We need the floor of a benchtop plasma cleaner's cabinet. It ties front and rear panels together and carries gear. Measure x from the middle, y from the front panel's outer face, z from your underside.

- Panel soles, 34 mm deep, lie underneath; their M4 screws come up at x ±55 and ±157, y 20 and 344.6. The panels' side flanges fill the first and last 22 mm of the 364.6 mm depth.
- Side panels: inner faces at x ±176, one M4 screw each at y 182.3, z 12.5.
- Chamber cradle, 50 N: M4 from above at x ±17, y 222 and 275.9.
- Gas gear, 20 N, on M4 standoffs: x 114, 132, 144, 162 at y 187.1 and 327.1; x 93, 153 at y 112.1; x 108, 138 at y 163.1.

Cooling air enters from below, front left. Hands reach in for service. 150 a year.

A floor that ties panels together and carries 70 N of gear can be one folded sheet. It is 1.5 mm DC01, laser cut, bent twice and powder coated. The cut edges are brushed while flat, because hands reach in.

Each side turns up into a 22 mm flange whose outer face meets the side panel at x ±176. The flanges are 318.6 mm long, which leaves 1 mm to the panels' own flanges at each end. The front and rear edges stay flat: they lie on the soles, which stiffen them.

An M4 thread cut in this sheet would have only 1.5/0.7 = 2 turns. Clinch nuts therefore go into fourteen 5.4 mm holes, and the gas standoffs are pressed into twelve of 7.1 mm.

At the front left, 24 slots of 40 x 4 mm give the cooling air 24 x 157 mm² = 38 cm².

The part in build123d (millimetres):

```python
"""Base."""

from build123d import *

UP = (0, 0, 1)
BACK = (0, 1, 0)
RIGHT = (1, 0, 0)
CUT = Mode.SUBTRACT
BOTH = (-1, 1)
CLINCH = {3: (4.2, 6.3, 1.5), 4: (5.4, 7.9, 2), 5: (6.4, 8.7, 2)}  # hole, body, height
STANDOFF_D = {3: 4.2, 4: 7.1}
KF_WEB = 3.9
WIDTH = 356
DEPTH = 368
SHEET = 1.5  # also the inside radius of its bends
BEND = 2 * SHEET
FOOT_H = 16
FOOT_X = 157
FOOT_Y = 20
LID_GAP, LID_PLAY = 0.2, 0.5  # at its ends, where the panels give, and at its sides, where they don't
HALF = WIDTH / 2 - SHEET - LID_PLAY  # over the panels' side flanges
REAR = DEPTH - 2 * (SHEET + LID_GAP)  # the rear panel's face
MIDDLE = REAR / 2
SIDE_FLANGE = 22
SILL_SCREW_Z = 30
BASE_Z = FOOT_H + SHEET
SOLE_SCREW_X = 55
SLOT, SLOT_PITCH = (40, 4), (50, 10)  # for cooling air
BASE_VENT = ((-110, 120), 2, 12)
TUBE_L = 165
BACK_T = 12
BACK_Y = TUBE_L + BACK_T
STUB_L = {16: 32, 25: 60}
CRADLE_X = 17
VALVE = 50
JOINT_Y = BACK_Y + STUB_L[25] + KF_WEB / 2
VALVE_Y = JOINT_Y + KF_WEB / 2 + STUB_L[25] + VALVE / 2
CRADLE_L = VALVE_Y - VALVE / 2 - BACK_Y
GAS_X = (123, 153)
MFC_L = 124
FITTING_L, LINK_GAP = 24, 16
UNION_REACH = 28
SLED_SLOTS = (18, 140)
MFC_Y = REAR - SHEET - UNION_REACH - LINK_GAP - MFC_L / 2
MANIFOLD_BACK = 22
MANIFOLD_Y = MFC_Y - MFC_L / 2 - LINK_GAP - FITTING_L - MANIFOLD_BACK
GAS_POSTS = [(93, -21), (153, -21), (108, 30), (138, 30)]


def facing(point, way=UP, across=None):
    return Plane(origin=point, z_dir=way, x_dir=across or (BACK if way[0] else RIGHT))


def at(point, way=UP, across=None):
    """The place of a piece whose own z axis points along way."""
    return Location(facing(point, way, across))


def span(size, middle=0):
    return middle - size / 2, middle + size / 2


def corners(a, b=None):
    return [(i * a / 2, k * (b or a) / 2) for i in BOTH for k in BOTH]


def block(xs, ys, zs, mode=Mode.ADD):
    with Locations((min(xs), min(ys), min(zs))):
        Box(*(abs(b - a) for a, b in (xs, ys, zs)), align=Align.MIN, mode=mode)


def rods(d, starts, way, length, mode=Mode.ADD):
    with Locations(*[at(p, way) for p in starts]):
        Cylinder(d / 2, length, align=(Align.CENTER, Align.CENTER, Align.MIN), mode=mode)


def drill(d, starts, way, depth):
    rods(d, starts, way, depth, CUT)


def fold(corner, out, up, length, height, t=SHEET, ears=0):
    """A square bend and its leg. corner: the middle of the sharp outer edge; out: from the web to that edge; ears: how far the leg is longer at each end."""
    plane = Plane(origin=corner, x_dir=out, z_dir=Vector(out).cross(Vector(up)))
    with BuildSketch(plane) as bend:
        with Locations((-2 * t, 2 * t)):
            Circle(2 * t)
            Circle(t, mode=CUT)
        Rectangle(2 * t, 2 * t, align=(Align.MAX, Align.MIN), mode=Mode.INTERSECT)
    extrude(bend.sketch, length / 2, both=True)
    with BuildSketch(plane) as leg:
        with Locations((0, 2 * t)):
            Rectangle(t, height - 2 * t, align=(Align.MAX, Align.MIN))
    extrude(leg.sketch, length / 2 + ears, both=True)


CRADLE_FEET = [(s * CRADLE_X, y) for s in BOTH for y in (45, CRADLE_L - 25)]
GAS_STANDS = [(x + dx, MFC_Y + dy) for x in GAS_X for dx, dy in corners(*SLED_SLOTS)] + [(x, MANIFOLD_Y + y) for x, y in GAS_POSTS]


def vent_slots(middle, columns, rows):
    with BuildSketch() as slots:
        with Locations(middle), GridLocations(*SLOT_PITCH, columns, rows):
            SlotOverall(*SLOT)
    extrude(slots.sketch, SHEET, mode=CUT)


with BuildPart() as base:
    block(span(2 * (HALF - BEND)), (BEND + 1, REAR - BEND - 1), (0, SHEET))
    for s in BOTH:
        fold((s * HALF, MIDDLE, 0), (s, 0, 0), UP, REAR - 2 * (SIDE_FLANGE + 1), SIDE_FLANGE)
        drill(CLINCH[4][0], [(s * HALF, MIDDLE, SILL_SCREW_Z - BASE_Z)], (-s, 0, 0), SHEET)
        drill(CLINCH[4][0], [(s * x, y, 0) for x in (FOOT_X, SOLE_SCREW_X) for y in (FOOT_Y, REAR - FOOT_Y)], UP, SHEET)
    drill(CLINCH[4][0], [(x, BACK_Y + y, 0) for x, y in CRADLE_FEET], UP, SHEET)
    drill(STANDOFF_D[4], [(x, y, 0) for x, y in GAS_STANDS], UP, SHEET)
    vent_slots(*BASE_VENT)

result = base.part
```
